We need one wall of the battery cage of a 4.25 kg quadcopter, 300 a year, for outdoor use. Datum: inner face, x = 0 at mid-body, height 0 at the underside.

- The battery slides in along the inner face from +x.
- Floor below: 3.2 mm rivets at x ±56 and ±73, 3.4 mm out.
- Deck at height 77.5: M2 screws at x -64.5, -44.5, 25.5 and 64.5, 2.5 mm out.
- Bulkhead: M2 screws at x -104.7, heights 55 and 72.
- Two arms, 46° to x, ends 13.96 mm high about height 39.5, starting 3.4 mm out. M3 screws from above and below at x ±56.7 and ±71.7, 13.1 mm out.
- Leads of 1.9 mm pass behind the arm ends. Their cover snaps into 2.5 mm holes at x ±27, 9.5 mm out.
- Payload hangs below at x ±29, 50 N each in a landing.

A landing puts 43 N m upward on one arm. Keep the arms stiff: rotors hover at 57 Hz.

The arm's 43 N m decides the shape. About 31 N m of it acts across the wall, and becomes 400 N at floor and deck, 77.5 mm apart. Two flanges, 3 mm thick and 14 mm apart, take each arm end between them. They are 17.5 mm deep at the screws, which leaves 2.8 mm outside each hole, and mostly 15.5 mm between the arms, to hold these in the rotors' plane.

Above and below each arm end stand twin posts, each of two 2 mm walls. They are 10.4 mm deep at the flanges, where they bend most, and taper to 4.5 mm at the foot and 5 mm at the top. Elsewhere a 0.7 mm web with diagonal ribs, 2 mm wide, is enough, and leaves 2.7 mm behind the arm ends for the leads.

Flanges, posts and the two payload eyes are one piece, milled from 6061-T6. Pocket corners have 2 mm radii for the cutter; only the slots between the posts' walls, 2.6 mm wide and up to 9.7 mm deep, need a 2.5 mm one. The inner edge flares by 2 mm at the +x end, to guide the battery in.

The model, in build123d:

```python
"""Left side, lying on its inner face: y is the height, z points outward."""

from functools import cache
from math import cos, radians, sin, sqrt
from build123d import *

WHEELBASE = 699
MOTOR_XY = WHEELBASE / 2 / sqrt(2)
ARM_Z, ARM_ANGLE, ROOT_Y = 210.5, 46, 48
ARM_SIN, ARM_COS = sin(radians(ARM_ANGLE)), cos(radians(ARM_ANGLE))
ARM_L = (MOTOR_XY - ROOT_Y) / ARM_SIN
ROOT_X = MOTOR_XY - ARM_L * ARM_COS
M2 = 2
M2_CLEAR = 2.2
M3_CLEAR = 3.2
CORNER_R = 2
BAY_Y, SIDE_Z, SIDE_H = 44.6, 171, 77.5
SIDE_FRONT, SIDE_NOSE, SIDE_REAR, SIDE_TAIL = -97, -107, 88, 96
WEB_T, RIB_DEPTH, RIB_W, POST_W = 0.7, 3, 2, 3
POST_X, TWIN_W, TWIN_SLOT = 64.5, 6.6, 2.6
LIP_T, LIP_DEPTH, RAIL_H, RAIL_DEPTH = 2, 7.8, 4, 5
ARM_H, FLANGE_GAP, FLANGE_T = ARM_Z - SIDE_Z, 14, 3
FLANGE_LOW, FLANGE_HIGH = ARM_H - FLANGE_GAP / 2 - FLANGE_T, ARM_H + FLANGE_GAP / 2 + FLANGE_T
LOBE_DEPTH, DUCT_DEPTH, LOBE_XS, TAB_X, STEP_RUN = 17.5, 8, (51, 77), 13, 2.5
WAIST_DEPTH = 15.5  # deep enough to hold the arms in the rotors' plane
WAIST_EDGE = [(TAB_X, LOBE_DEPTH), (TAB_X + STEP_RUN, WAIST_DEPTH), (LOBE_XS[0] - STEP_RUN, WAIST_DEPTH), *[(x, LOBE_DEPTH) for x in LOBE_XS]]
FLANGE_EDGE = [(-86, DUCT_DEPTH), *[(-x, depth) for x, depth in reversed(WAIST_EDGE)], *WAIST_EDGE, (SIDE_REAR, RIB_DEPTH)]
GUSSET_H, GUSSET_DEPTH = 7, 17
POST_DEPTH, POST_FLATS, POST_FOOT, MOUTH_FLARE = 10.4, (6, 14), (6.5, 4.5), 2
HOOK_X, HOOK_W, HOOK_DROP, HOOK_T, HOOK_TIP_R, EYE_W = 29, 28, 14.5, 3, 3.5, 17
POP_HOLE = 3.3
RIVET_Y, RIVET_XS = 48, [s * POST_X + side * 8.5 for s in (-1, 1) for side in (-1, 1)]
BULKHEAD_T, BULKHEAD_SCREW_ZS = 4, (226, 243)
SNAP_X, SNAP_DEPTH, SNAP_HOLE = 27, 9.5, 2.5
FLOOR_T = 1.52
PACK_X = -101.5
OVERTRAVEL = 1.2
DECK_SCREW_Y = BAY_Y + RAIL_DEPTH / 2
CANOPY_X = -9.5
CANOPY_SCREW_XS = (CANOPY_X - 35, CANOPY_X + 35)
DECK_SCREW_XS = (-POST_X, *CANOPY_SCREW_XS, POST_X)
ROOT_SCREW_Y = 57.7
ROOT_SCREW_OFF = 5.4
ROOT_SCREWS = [((ROOT_SCREW_Y - ROOT_Y - v * ARM_COS) / ARM_SIN, v) for v in (ROOT_SCREW_OFF, -ROOT_SCREW_OFF)]


def outline(points):
    """A face on the XY plane with these corners."""
    face = Face(Wire.make_polygon([(x, y, 0) for x, y in points]))
    return face if face.normal_at().Z > 0 else -face


def box_face(x0, x1, y0, y1):
    return outline([(x0, y0), (x1, y0), (x1, y1), (x0, y1)])


def rounded(face, radius=CORNER_R):
    return face.fillet_2d(radius, face.vertices())


def bar(a, b, width):
    side = (Vector(b) - Vector(a)).normalized().cross(Vector(0, 0, width / 2))
    return outline([(p.X, p.Y) for p in (Vector(a) + side, Vector(b) + side, Vector(b) - side, Vector(a) - side)])


def braced(x0, x1, y0, y1, rising, rib):
    """The two triangular pockets beside the diagonal rib of one bay."""
    a, b = ((x0, y0), (x1, y1)) if rising else ((x0, y1), (x1, y0))
    way = (Vector(b) - Vector(a)).normalized() * rib
    brace = bar(Vector(a) - way, Vector(b) + way, rib)
    return [rounded(face) for face in Sketch([box_face(x0, x1, y0, y1)]).cut(brace).faces()]


ROOT_SCREW_XS = [s * (ROOT_X + u * ARM_COS - v * ARM_SIN) for s in (-1, 1) for u, v in ROOT_SCREWS]
STOP_X = PACK_X - OVERTRAVEL
BULKHEAD_X = STOP_X - BULKHEAD_T / 2


def side_pockets():
    inner, outer, mid, rear = POST_X - TWIN_W / 2, POST_X + TWIN_W / 2, POST_W / 2, SIDE_REAR - POST_W
    low, high = (LIP_T, FLANGE_LOW), (FLANGE_HIGH, SIDE_H - RAIL_H)
    bays = [(SIDE_FRONT + POST_W, -outer, *low, True), (-inner, -mid, *low, False), (mid, inner, *low, True), (outer, rear, *low, False),
            (SIDE_NOSE + 2 * POST_W, -outer, *high, False), (-inner, -mid, *high, True), (mid, inner, *high, False), (outer, rear, *high, True)]
    return [face for bay in bays for face in braced(*bay, RIB_W)]


def twin_post(x, low, high):
    """The plan of a post between two ledges, into which it runs with the cutter's radius."""
    half = TWIN_W / 2 + CORNER_R
    beside = [rounded(box_face(x + s * TWIN_W / 2, x + s * 3 * half, low, high)) for s in (-1, 1)]
    return Sketch([box_face(x - half, x + half, low, high)]).cut(*beside).face()


def twin_slot(x, low, high):
    return rounded(box_face(x - TWIN_SLOT / 2, x + TWIN_SLOT / 2, low, high), TWIN_SLOT / 2 - 0.05)


def flange_profile(start):
    return [(start, 0), (start, DUCT_DEPTH), *FLANGE_EDGE, (SIDE_REAR, 0)]


GUSSET = [(FLANGE_HIGH, 0), (FLANGE_HIGH, GUSSET_DEPTH), (FLANGE_HIGH + GUSSET_H, POST_DEPTH), (FLANGE_HIGH + GUSSET_H, 0)]
POST_SLOPES = [[(LIP_T, POST_FOOT[1]), (LIP_T + POST_FOOT[0], POST_FOOT[1]), (FLANGE_LOW - POST_FLATS[0], POST_DEPTH)],
               [(SIDE_H - RAIL_H, RAIL_DEPTH), (FLANGE_HIGH + POST_FLATS[1], POST_DEPTH)]]
FLANGES = ((SIDE_FRONT, FLANGE_LOW), (SIDE_NOSE, FLANGE_HIGH - FLANGE_T))


@cache
def make_left_side():
    """Ribbed side of the battery bay with its two arm flanges and two payload hooks.

    The flanges take the arms' moments in the rotors' plane, and the twin posts lead the upright ones to floor and deck.
    That gives 34 N/mm at a motor both ways, so the arms' first modes, from 68 Hz, lie a fifth above hover at 50 to 57 Hz.
    A landing at 1 m/s, 210 N a leg, puts 206 MPa at most into it.
    """
    step = FLANGE_HIGH - FLANGE_T
    with BuildPart() as side:
        with BuildSketch():
            Polygon((SIDE_FRONT, 0), (SIDE_TAIL, 0), (SIDE_TAIL, LIP_T), (SIDE_REAR, LIP_T + 5), (SIDE_REAR, SIDE_H),
                    (SIDE_NOSE, SIDE_H), (SIDE_NOSE, step), (SIDE_FRONT, step), align=None)
        extrude(amount=RIB_DEPTH)
        channel = box_face(SIDE_FRONT, SIDE_REAR, FLANGE_LOW + FLANGE_T, step)
        extrude([Pos(0, 0, WEB_T) * f for f in side_pockets() + [channel]], RIB_DEPTH, dir=(0, 0, 1), mode=Mode.SUBTRACT)
        extrude(box_face(SIDE_FRONT, SIDE_TAIL, 0, LIP_T), LIP_DEPTH)
        extrude(box_face(SIDE_NOSE + 2 * POST_W, SIDE_REAR, SIDE_H - RAIL_H, SIDE_H), RAIL_DEPTH)
        for start, height in FLANGES:
            extrude(Plane.XZ.offset(-height) * outline(flange_profile(start)), FLANGE_T, dir=(0, 1, 0))
        for x in (-POST_X, POST_X):
            extrude([twin_post(x, LIP_T, FLANGE_LOW), twin_post(x, FLANGE_HIGH, SIDE_H - RAIL_H)], POST_DEPTH, dir=(0, 0, 1))
            for slope in POST_SLOPES:
                extrude(Plane.YZ.offset(x) * outline([*slope, (slope[0][0], POST_DEPTH)]), TWIN_W, both=True, mode=Mode.SUBTRACT)
            slots = [twin_slot(x, LIP_T, FLANGE_LOW - 1), twin_slot(x, FLANGE_HIGH + GUSSET_H + 1, SIDE_H - RAIL_H)]
            extrude([Pos(0, 0, WEB_T) * slot for slot in slots], POST_DEPTH, dir=(0, 0, 1), mode=Mode.SUBTRACT)
            extrude(Plane.YZ.offset(x) * outline(GUSSET), TWIN_SLOT / 2, both=True)
        mouth = [(SIDE_REAR - MOUTH_FLARE, 0), (SIDE_REAR, MOUTH_FLARE), (SIDE_TAIL, MOUTH_FLARE), (SIDE_TAIL, 0)]
        extrude(Plane.XZ * outline(mouth), SIDE_H, dir=(0, 1, 0), mode=Mode.SUBTRACT)
        with BuildSketch(Plane.XY.offset(LIP_DEPTH - HOOK_T)) as hooks:
            with Locations((-HOOK_X, 0), (HOOK_X, 0)):
                Polygon((-HOOK_W / 2, 0), (0, -HOOK_DROP), (HOOK_W / 2, 0), align=None)
            fillet(hooks.vertices().group_by(Axis.Y)[0], HOOK_TIP_R)
            with Locations((-HOOK_X, -FLOOR_T), (HOOK_X, -FLOOR_T)):
                add(rounded(outline([(-EYE_W / 2, 0), (0, -EYE_W / 2), (EYE_W / 2, 0)]), 1.7), mode=Mode.SUBTRACT)
        extrude(amount=HOOK_T)
        with BuildSketch(Plane.XZ.offset(-FLANGE_LOW)):
            with Locations(*[(x, ROOT_SCREW_Y - BAY_Y) for x in ROOT_SCREW_XS]):
                Circle(M3_CLEAR / 2)
            with Locations((-SNAP_X, SNAP_DEPTH), (SNAP_X, SNAP_DEPTH)):
                Circle(SNAP_HOLE / 2)
        extrude(amount=FLANGE_LOW - FLANGE_HIGH, mode=Mode.SUBTRACT)
        with BuildSketch(Plane.XZ):
            with Locations(*[(x, RIVET_Y - BAY_Y) for x in RIVET_XS]):
                Circle(POP_HOLE / 2)
        extrude(amount=-LIP_T, mode=Mode.SUBTRACT)
        with BuildSketch(Plane.XZ.offset(-SIDE_H)):
            with Locations(*[(x, DECK_SCREW_Y - BAY_Y) for x in DECK_SCREW_XS]):
                Circle(M2 / 2)
        extrude(amount=RAIL_H + 2, mode=Mode.SUBTRACT)
        with Locations(*[(BULKHEAD_X, z - SIDE_Z) for z in BULKHEAD_SCREW_ZS]):
            Hole(M2_CLEAR / 2)
    return side.part


result = make_left_side()
```
